Four ropes pull on a steel plate at the end of a lift's piston rod, and as they try to untwist they turn it with up to about 45 Nm; this part rides on the plate and stops that by running under the deck for 1720 mm. Seen along the rod's axis, the deck's underside is 53 mm above it, the plate reaches 72 mm to each side and 38 mm up, 10 mm ropes leave its face 52 mm to each side and 20 mm up, and an M20 bolt with a 30 mm hexagon head on the axis must take a socket. Two 8 mm shoulder screws with a 10 mm grip stand 26 mm to each side, 29 mm up, nothing else comes within 80 mm sideways, and 400 are needed yearly.

A flat piece of acetal slides on painted steel without grease and does not rust. Sheet 10 mm thick matches the grip of the shoulder screws, and the outline is simply laser-cut.

The top edge stands 52 mm above the axis, 1 mm under the deck, and is as wide as the plate, 144 mm. The plate can then turn only about 1 mm in 68 mm, where the rounding of the corner begins, or 0.8 degrees, before a corner touches. Held at that corner, 45 Nm makes about 660 N.

Below, the sides slope inward to pass 3 mm above the upper ropes. A 48 mm circle about the axis cuts a shallow notch in the lower edge, for a socket on the rod bolt. The screw holes are 8.2 mm, and the corners have 4 mm radii.

CAD program (FreeCAD, mm):

```python
"""Plate slider. Runs under the deck, and keeps the ropes from twisting their plate."""

import FreeCAD as App
import Part
from FreeCAD import Vector

DECK = 1185
SHEET_T = 5
BEAM_TOP = DECK - SHEET_T
ROPE_PLATE_W = 144
FERRULE_Y = 52
FERRULE_Z = 20
SLIDER_PLAY = 1
SLIDER_SCREWS = [(-26, 29), (26, 29)]
POST_D = 8
CYLINDER_Z = 1127
SHOE_T = 10


y, top = ROPE_PLATE_W / 2, BEAM_TOP - CYLINDER_Z - SLIDER_PLAY
half = [(FERRULE_Y - 18, FERRULE_Z), (y, top - 12), (y, top)]
holes = [Part.makeCylinder(48 / 2, SHOE_T)]  # room for a socket on the rod bolt
for sx, sy in SLIDER_SCREWS:
    holes.append(Part.makeCylinder((POST_D + 0.2) / 2, SHOE_T, Vector(sx, sy, 0)))

outline = half + [(-px, py) for px, py in half[::-1]]
points = [Vector(px, py, 0) for px, py in outline]
slider = Part.Face(Part.makePolygon(points + points[:1])).extrude(Vector(0, 0, SHOE_T))
upright = [e for e in slider.Edges if e.BoundBox.ZLength > SHOE_T / 2]
slider = slider.makeFillet(4, upright)
slider = slider.cut(holes)

result = slider
Part.show(result)
```
